In a spring-applied brake, one moving piece is pushed onto a friction disc by springs and pulled off it by a magnet. Angles are about the brake's axis.
- Disc side: a lining, 51 inside and 69 outside.
- Magnet side: a pole face, 47 to 84 across, with its coil between 54 and 67. With the brake closed, lining and pole face are 3.0 apart, and the stroke must be 0.2.
- Six springs, 4.6 across, push with 20 N each on a 75 circle, at 30° and every 60°.
- Four fixed spacers, 5 across, stand on the same circle at 60, 120, 240 and 300°. They must guide the piece and stop it turning under 1.4 N m.
- A hub 46 across spins in the middle.
- Motor leads and their plugs pass at 180°, in a room 17.1 wide from radius 35.9 outward, its inner corners rounded to 2.8.
- 1,000 a year; dry, some humidity.

The piece must conduct the magnet's field, so it is mild steel. A flat outline needs no tooling when it's laser-cut. The 3.0 space less a 0.2 stroke gives 2.8, so it is cut from 3 mm sheet and ground flat on both faces. Nickel plating keeps rust off the working faces.

The ring is 84 outside, to match the pole face, and 48 inside, 1 clear of the hub all round.

Four slots, 5.6 wide and open at the rim, run on the spacers. Their 0.3 of play on each side lets the ring slide without jamming, and they take the friction torque: 1.4 / (4 × 0.0375) = 9 N each.

A notch 19 wide lets the leads past. It stops at radius 35.7, outside the lining's 34.5, so the lining stays fully backed. An equal notch at 0° evens the magnet's pull, which would otherwise tilt the ring as it lifts.

The model, in build123d:

```python
"""Armature."""

import math
from build123d import *

BRAKE_D = 84
BRAKE_R = 37.5
BRAKE_PLATE_BORE = 48
BRAKE_PLATE_T = 2.8
BRAKE_SPACERS = (60, 120, 240, 300)
GUIDE_W = 5.6
WINDOW_AT = 180
WINDOW_W = 7.5
WINDOW_L = 19
LEAD_NOTCHES, LEAD_NOTCH_R, LEAD_NOTCH_CORNER = (0, WINDOW_AT), 35.7, 3  # the leads pass at WINDOW_AT; the notch at 0 evens the magnet's pull


def polar(r, angle):
    return r * math.cos(math.radians(angle)), r * math.sin(math.radians(angle))


def spots(r, angles, z=0):
    """Places on a circle, each with its x pointing outward."""
    return [Pos(*polar(r, a), z) * Rot(0, 0, a) for a in angles]


def annulus(bore, d, z=0):
    with BuildSketch(Plane.XY.offset(z)) as sketch:
        Circle(d / 2)
        Circle(bore / 2, mode=Mode.SUBTRACT)
    return sketch.sketch


def brake_outline():
    """A ring with two notches, one of them for the leads."""
    with BuildSketch() as sketch:
        add(annulus(BRAKE_PLATE_BORE, BRAKE_D))
        add(lead_notches(), mode=Mode.SUBTRACT)
    return sketch.sketch


def lead_notches():
    with BuildSketch() as sketch:
        with Locations(spots(LEAD_NOTCH_R + WINDOW_W, LEAD_NOTCHES)):
            RectangleRounded(2 * WINDOW_W, WINDOW_L, LEAD_NOTCH_CORNER)
    return sketch.sketch


with BuildPart() as armature:
    with BuildSketch():
        add(brake_outline())
        with Locations(spots(BRAKE_R + GUIDE_W, BRAKE_SPACERS)):
            SlotCenterToCenter(2 * GUIDE_W, GUIDE_W, mode=Mode.SUBTRACT)
    extrude(amount=BRAKE_PLATE_T)

result = armature.part
```
